- Insulates the live circuit of a power module, up to 1,200 V across gaps of 1 mm, without straining chips or solder.
- Datum: top face of the copper baseplate, which is the floor.
- Room: 64.6 × 17 mm with 0.8 mm corners, walls leaning in by 0.5°. The joint at the floor is sealed.
- Highest parts to be covered by 2 mm: a gate wire at 6.75 mm and the chip clips at 4.9 mm.
- Three terminals have flexing offsets whose tops are at 7.5 mm; they must stay free to move.
- A plastic shelf at one end has its underside at 9.5 mm.
- Afterwards a hard fill is cured on top at 130 °C.
- 100,000 a year.

A soft silicone gel is the answer to both demands: it wets every gap and yields when the terminals flex. A hard resin would grip the offsets and load the solder.

Only the level is free. The gate wire plus 2 mm asks for 8.75 mm, and the shelf's underside is at 9.5 mm, so I pour to 9 mm. That covers the wire by 2.25 mm, the clips by about 4 mm and the terminal offsets by 1.5 mm.

It is poured into the upright housing under vacuum, because a bubble between two tracks would break down first. Heating matters too. The walls hold the gel, so it can only rise: 9 mm × 0.001 per K × 105 K is about 1 mm at 130 °C. The hard fill must be cured on the hot gel, which then sinks back and leaves itself room.

The part in CadQuery (millimetres):

```python
"""Gel. Its floor, the baseplate's top face, is at z = 3."""

import cadquery as cq

DRAFT = 0.5
CASE_W = 21
HOLE_PITCH = 80
PLATE_T = 3
ROOM_L, ROOM_W, ROOM_R = 64.6, 17, 0.8
GEL_Z = 12
POLE_PITCH, POLE_FROM_HOLE = 20, 15.5
POLE_X = [HOLE_PITCH / 2 - POLE_FROM_HOLE - i * POLE_PITCH for i in range(3)]
POLES = [cq.Location((x, 0, 0), (0, 0, 1), turn) for x, turn in zip(POLE_X, (180, 0, 0))]
BETWEEN_X = [x - POLE_PITCH / 2 for x in POLE_X[:2]]
STRAP_W, STRAP_T, STRAP_BEND_R, STRAP_CORNER_R = 10, 1, 1.2, 1
STRAP_TOP_Z, STRAP_TIP_Y, STRAP_Y = 30, 5.5, -6.1
RELIEF_Z, LEG_Y = 10, 0.5  # strain-relief bend, free to flex in the gel
FOOT_W, NECK_Z = 7, 12.5  # narrower below here, to keep clear of the chips
NECK = [(STRAP_W / 2, NECK_Z + (STRAP_W - FOOT_W) / 2), (FOOT_W / 2, NECK_Z)]
EYE_W, EYE_L = 5.5, 6
ANCHOR_D, ANCHOR_Z = 2.5, 16  # the epoxy runs through this hole
PLINTH_Z = STRAP_TOP_Z - STRAP_T
CERAMIC_L, CERAMIC_W, CERAMIC_T = 53, 16, 0.63
FOIL_T, FOIL_R, MARGIN = 0.3, 0.5, 1  # bare ceramic round all copper
FOIL_L, FOIL_W = CERAMIC_L - 2 * MARGIN, CERAMIC_W - 2 * MARGIN
LAND_L, LAND_Y, SPUR_L, SPUR_Y = 8, 0.3, 10, -3.5  # DC pad
CERAMIC_Z = PLATE_T + FOIL_T
TRACK_Z = CERAMIC_Z + CERAMIC_T
CIRCUIT_Z = TRACK_Z + FOIL_T
TOE_Y = -6.8  # where the soldered feet end
CHIP, CHIP_T, CHIP_Y, MESA_H = 8.9, 0.35, 2.2, 0.08
CATHODE, ANODE, GATE_D, GATE_CLEAR_D = 7.9, 8.5, 1, 2
SPACER, SPACER_T, SPACER_R = 8, 0.5, 0.5
CLIP_W, CLIP_T, CLIP_BEND_R, CLIP_CORNER_R, CLIP_HOLE_D = 7, 0.5, 0.6, 0.5, 2.4
ARCH_Y, ARCH_SPAN, ARCH_H = -1.4, 2.3, 2.3  # clears the chip's edge
CHIP_Z = CIRCUIT_Z + SPACER_T
CLIP_Z = CHIP_Z + CHIP_T
GATE_PAD_L, GATE_PAD_W = 7, FOIL_W / 2 + SPUR_Y
GATE_PAD_X, GATE_PAD_Y = POLE_X[1] + LAND_L / 2 + SPUR_L + MARGIN + GATE_PAD_L / 2, SPUR_Y - GATE_PAD_W / 2
LINK_D, LINK_BEND_R, LINK_Z, LINK_SPAN, LINK_FOOT, LINK_ANGLE = 0.5, 0.8, 9.5, 9, 2.8, -45
LINK_LINE = [
    (0, CLIP_Z), (0, LINK_Z), (LINK_SPAN, LINK_Z),
    (LINK_SPAN, CIRCUIT_Z + LINK_D / 2), (LINK_SPAN + LINK_FOOT, CIRCUIT_Z + LINK_D / 2)]
STRAP_LINE = [
    (TOE_Y, CIRCUIT_Z + STRAP_T / 2), (LEG_Y, CIRCUIT_Z + STRAP_T / 2),
    (LEG_Y, RELIEF_Z), (STRAP_Y, RELIEF_Z),
    (STRAP_Y, PLINTH_Z + STRAP_T / 2), (STRAP_TIP_Y, PLINTH_Z + STRAP_T / 2)]
CLIP_LINE = [
    (TOE_Y, CIRCUIT_Z + CLIP_T / 2), (ARCH_Y - ARCH_SPAN, CIRCUIT_Z + CLIP_T / 2),
    (ARCH_Y - ARCH_SPAN, CLIP_Z + CLIP_T / 2 + ARCH_H), (ARCH_Y, CLIP_Z + CLIP_T / 2 + ARCH_H),
    (ARCH_Y, CLIP_Z + CLIP_T / 2), (CHIP_Y + CLIP_W / 2, CLIP_Z + CLIP_T / 2)]
PAD_OUTLINE = [
    (-LAND_L / 2, -FOIL_W / 2), (LAND_L / 2 + SPUR_L, -FOIL_W / 2), (LAND_L / 2 + SPUR_L, SPUR_Y),
    (LAND_L / 2, SPUR_Y), (LAND_L / 2, LAND_Y), (-LAND_L / 2, LAND_Y)]
NOTCH_X = LAND_L / 2 + MARGIN
TRACK_OUTLINE = [
    (NOTCH_X - POLE_PITCH, SPUR_Y + MARGIN), (-NOTCH_X, SPUR_Y + MARGIN), (-NOTCH_X, LAND_Y + MARGIN),
    (NOTCH_X, LAND_Y + MARGIN), (NOTCH_X, SPUR_Y + MARGIN), (FOIL_L / 2, SPUR_Y + MARGIN),
    (FOIL_L / 2, FOIL_W / 2), (NOTCH_X - POLE_PITCH, FOIL_W / 2)]
ON_BASE = (True, True, False)


def bent_strip(line, width, thickness, bend_r, corner_r, necked=False):
    """A strip bent along its middle line (y, z), with the corners of both ends rounded."""
    path = cq.Wire.makePolygon([cq.Vector(0, y, z) for y, z in line]).fillet(bend_r + thickness / 2)
    start = cq.Plane(origin=(0, *line[0]), xDir=(1, 0, 0), normal=(0, 1, 0))
    strip = cq.Workplane(start).rect(width, thickness).sweep(path)
    if necked:
        side = (
            cq.Workplane("XZ")
            .polyline([(FOOT_W / 2, 0), (width / 2, 0), *NECK])
            .close()
            .extrude(CASE_W, both=True)
        )
        strip = strip.cut(side).cut(side.mirror("YZ"))
    return strip.faces("<Y or >Y").edges("|Z").fillet(corner_r)


def make_power_terminal():
    eye = cq.Workplane("XY", origin=(0, 0, PLINTH_Z)).slot2D(EYE_L, EYE_W, 90).extrude(STRAP_T)
    anchor = cq.Workplane("XZ", origin=(0, 0, ANCHOR_Z)).circle(ANCHOR_D / 2).extrude(CASE_W, both=True)
    return (
        bent_strip(STRAP_LINE, STRAP_W, STRAP_T, STRAP_BEND_R, STRAP_CORNER_R, necked=True)
        .cut(eye)
        .cut(anchor)
    )


def make_chip_clip():
    hole = cq.Workplane("XY", origin=(0, CHIP_Y, 0)).circle(CLIP_HOLE_D / 2).extrude(GEL_Z)
    return bent_strip(CLIP_LINE, CLIP_W, CLIP_T, CLIP_BEND_R, CLIP_CORNER_R).cut(hole)


def make_gate_link():
    path = cq.Wire.makePolygon([cq.Vector(x, 0, z) for x, z in LINK_LINE]).fillet(LINK_BEND_R)
    return cq.Workplane("XY", origin=(0, 0, CLIP_Z)).circle(LINK_D / 2).sweep(path)


def make_substrate():
    return cq.Workplane("XY").box(CERAMIC_L, CERAMIC_W, CERAMIC_T, centered=ON_BASE)


def make_backing_foil():
    return cq.Workplane("XY").box(FOIL_L, FOIL_W, FOIL_T, centered=ON_BASE).edges("|Z").fillet(FOIL_R)


def copper_island(outline):
    # Blanked before bonding instead of etched after it
    return cq.Workplane("XY").polyline(outline).close().extrude(FOIL_T).edges("|Z").fillet(FOIL_R)


def make_ac_track():
    return copper_island(TRACK_OUTLINE)


def make_dc_pad():
    return copper_island(PAD_OUTLINE)


def make_gate_pad():
    return cq.Workplane("XY").box(GATE_PAD_L, GATE_PAD_W, FOIL_T, centered=ON_BASE).edges("|Z").fillet(FOIL_R)


def make_chip_spacer():
    return cq.Workplane("XY").box(SPACER, SPACER, SPACER_T, centered=ON_BASE).edges("|Z").fillet(SPACER_R)


def make_thyristor_chip():
    """Anode below; cathode above, round the centre gate."""
    top = cq.Workplane("XY", origin=(0, 0, CHIP_T - MESA_H))
    cathode = top.rect(CATHODE, CATHODE).circle(GATE_CLEAR_D / 2).extrude(MESA_H)
    gate = cq.Workplane("XY", origin=(0, 0, CHIP_T - MESA_H)).circle(GATE_D / 2).extrude(MESA_H)
    return (
        cq.Workplane("XY")
        .box(CHIP, CHIP, CHIP_T - MESA_H, centered=ON_BASE)
        .union(cathode)
        .union(gate)
    )


def make_diode_chip():
    """Cathode below, anode above."""
    return (
        cq.Workplane("XY")
        .box(CHIP, CHIP, CHIP_T - MESA_H, centered=ON_BASE)
        .union(cq.Workplane("XY").box(ANODE, ANODE, CHIP_T, centered=ON_BASE))
    )


FOIL_AT, CERAMIC_AT, TRACK_AT = [cq.Location((POLE_X[1], 0, z)) for z in (PLATE_T, CERAMIC_Z, TRACK_Z)]
PADS_AT = [cq.Location((x, 0, TRACK_Z)) for x in POLE_X[1:]]
SPACERS_AT = [cq.Location((x, CHIP_Y, CIRCUIT_Z)) for x in BETWEEN_X]
THYRISTOR_AT, DIODE_AT = [cq.Location((x, CHIP_Y, CHIP_Z)) for x in BETWEEN_X]
CLIPS_AT = [cq.Location((x, 0, 0)) for x in BETWEEN_X]
GATE_PAD_AT = cq.Location((GATE_PAD_X, GATE_PAD_Y, TRACK_Z))
LINK_AT = cq.Location((BETWEEN_X[0], CHIP_Y, 0), (0, 0, 1), LINK_ANGLE)

# It also flows round the two control leads
gel = (
    cq.Workplane("XY", origin=(0, 0, PLATE_T))
    .placeSketch(cq.Sketch().rect(ROOM_L, ROOM_W).vertices().fillet(ROOM_R))
    .extrude(GEL_Z - PLATE_T, taper=DRAFT)
)
for piece, places in [
        (make_backing_foil(), [FOIL_AT]), (make_substrate(), [CERAMIC_AT]), (make_ac_track(), [TRACK_AT]),
        (make_dc_pad(), PADS_AT), (make_chip_spacer(), SPACERS_AT), (make_thyristor_chip(), [THYRISTOR_AT]),
        (make_diode_chip(), [DIODE_AT]), (make_chip_clip(), CLIPS_AT), (make_power_terminal(), POLES),
        (make_gate_pad(), [GATE_PAD_AT]), (make_gate_link(), [LINK_AT])]:
    for place in places:
        gel = gel.cut(cq.Workplane(obj=piece.val().moved(place)))

result = gel
```
